A drone's arm folds at a joint made of two half shells of die-cast aluminium, one on the body and one on the arm. This part locks them into one tube, by hand, in gloves. Positions run outward from the hinge, in mm.

- Closed, the shells form a right-hand trapezoidal thread from 26 to 65: 46 outside, 43.4 core, pitch 6, crest 2.2 wide, each flank 30° off the radius.
- The arm's shell ends at 72 in a shoulder of 21.7 radius, which this part must draw up against.
- Beyond it the arm is a plain 40 tube. Unscrewed, this part slides onto the tube and stays there.
- The body's fitting is 45 across just inboard of 23.
- The joint carries 190 N m of bending at full throttle, with steady vibration.
- Mud, grit and spray.
- 12,000 a year.

Grit, spray and bare threads call for a material that doesn't seize on cast aluminium, so this is PA6-GF30, which also has the strength to hold the halves together.

The thread zone is 46 mm long and ends in an inner step that pulls up on the arm's shoulder. From there a 16 mm neck, bored just over 40 mm, guides the sleeve on the tube and keeps it captive. Fourteen ribs on the 52 mm body give gloves a grip.

The blank is moulded with a plain bore. The lathe then bores it, cuts a relief 9 mm long at the step and chases the thread, all in one chucking. This keeps thread and bore in line and needs no unscrewing core. Play is 0.15 mm on the radius, enough for dirt without a loose joint. Outside the groove 2.9 mm of wall remains at the mouth, and 2.1 mm at the relief, between ribs.

Friction alone doesn't keep the sleeve from turning back: steady vibration can work a hand-tight plastic thread loose in flight and free the arm. So the ribs run right to the mouth, where a sprung finger on the body clicks into the 6.5 mm gaps between them. The body doesn't have this finger yet, so it is asked of the body's designer: 5 mm wide, its sides bevelled 1 mm and its tip 1.5 mm at 45°, reaching 3 mm over the mouth from below the joint. The ribs overlap it by 1.1 mm, and the tip's bevel lets their ends lift it as the sleeve is screwed on. It rests on a stop 0.3 mm clear of the 52 mm body and presses inward with 20 N, so that turning past a rib takes at least 0.5 N m, which a gloved hand manages easily. The drone must not fly without it.

The sleeve can still turn back by up to one rib, 26° or 0.43 mm of travel. That slackens the joint but leaves the halves locked, so the sleeve is tightened by hand before each flight.

CAD program (build123d, mm):

```python
"""Lock sleeve. z runs outward along the arm from the sleeve's mouth, which lies 26 from the hinge."""

from functools import cache
from math import radians, tan
from build123d import *

DRAFT = 1.0
FINE_DRAFT = 0.6  # long walls, cores and seats
LOCK_D = 46
LOCK_CORE = 43.4
LOCK_PITCH = 6
LOCK_CREST, LOCK_FLANK, LOCK_START, LOCK_PLAY, LOCK_RELIEF = 2.2, 30, 1.5, 0.15, 9
LOCK_FROM = 26
TUBE_FROM = 72
SLEEVE_D, SLEEVE_LENGTH, SLEEVE_RIBS = 52, 62, 14
Z = Vector(0, 0, 1)


def slope(angle):
    return tan(radians(angle))


def join(*solids):
    add(list(solids))


def cut(*solids):
    add(list(solids), mode=Mode.SUBTRACT)


def outline(points, radius=0, plane=Plane.XY):
    """A polygon on a plane, its corners rounded."""
    turn = sum(a[0] * b[1] - a[1] * b[0] for a, b in zip(points, [*points[1:], points[0]]))
    face = Face(Wire.make_polygon(points if turn > 0 else points[::-1]))
    return plane * (face.fillet_2d(radius, face.vertices()) if radius else face)


def oblong(x0, x1, y0, y1, radius=0, plane=Plane.XY):
    return outline([(x0, y0), (x1, y0), (x1, y1), (x0, y1)], radius, plane)


def drafted(face, *heights, draft=DRAFT):
    """A face extruded to one or both sides, narrowing as it goes."""
    normal, parts = face.normal_at(), []
    for h in heights:
        body, way = Solid.extrude(face, normal * h), normal if h > 0 else -normal
        sides = [f for f in body.faces() if abs(f.normal_at().dot(way)) < 0.5]
        parts.append(body.draft(sides, Plane(face.center(), z_dir=way), draft))
    return parts[0].fuse(*parts[1:]).solid() if parts[1:] else parts[0]


def peg(d, at, way, length, draft=0.0):
    """A cylinder from a point; with draft it narrows as it goes, with a negative draft it widens."""
    plane = Plane(at, z_dir=way)
    return Solid.make_cone(d / 2, d / 2 - length * slope(draft), length, plane) if draft else Solid.make_cylinder(d / 2, length, plane)


def coil(section, pitch, start, count, arc=180):
    """Arcs of a right-hand thread about z, half a turn apart; the first begins on +x at z = start."""
    path = Wire([Edge.make_helix(pitch, pitch * arc / 360, section.center().X)])
    first = Solid.sweep(section, path, is_frenet=True)
    return [first.rotate(Axis.Z, 180 * k).moved(Pos(0, 0, start + k * pitch / 2)) for k in range(count)]


def around(solid, count, start=0):
    return [solid.rotate(Axis.Z, start + k * 360 / count) for k in range(count)]


def lock_section(play=0.0):
    """The lock thread's ridge, or with play the groove that it runs in."""
    R, half, deep = LOCK_D / 2 + play, LOCK_CREST / 2 + 2 * play / 3, (LOCK_D - LOCK_CORE) / 2 + 0.4
    return outline([(R, -half), (R, half), (R - deep, half + deep * slope(LOCK_FLANK)), (R - deep, -half - deep * slope(LOCK_FLANK))], 0, Plane.XZ)


SLEEVE_SHOULDER = TUBE_FROM - LOCK_FROM - 0.1


@cache
def sleeve_blank():
    """As it leaves the mould; its mouth is at z = 0."""
    r, R = LOCK_CORE / 2, SLEEVE_D / 2
    with BuildPart() as p:
        with BuildSketch(Plane.XZ):
            Polygon((r, 0), (R, 0), (R - 0.6, SLEEVE_SHOULDER + 2), (22.6, SLEEVE_LENGTH), (20.5, SLEEVE_LENGTH), (20.25, SLEEVE_SHOULDER), (r - 0.5, SLEEVE_SHOULDER), align=None)
        revolve(axis=Axis.Z)
        # The ribs start at the mouth, where the body's sprung finger clicks between them
        join(*around(drafted(oblong(R - 2, R + 1.4, -2.6, 2.6, 1), SLEEVE_SHOULDER - 4, draft=FINE_DRAFT), SLEEVE_RIBS))
    return p.part


@cache
def make_sleeve():
    with BuildPart() as p:
        join(sleeve_blank())
        cut(peg(LOCK_CORE + 2 * LOCK_PLAY, (0, 0, 0), Z, SLEEVE_SHOULDER), peg(LOCK_D + 4 * LOCK_PLAY, (0, 0, SLEEVE_SHOULDER), -Z, LOCK_RELIEF))
        cut(*coil(lock_section(LOCK_PLAY), LOCK_PITCH, LOCK_START - LOCK_PITCH, 15))
    return p.part


result = make_sleeve()
```
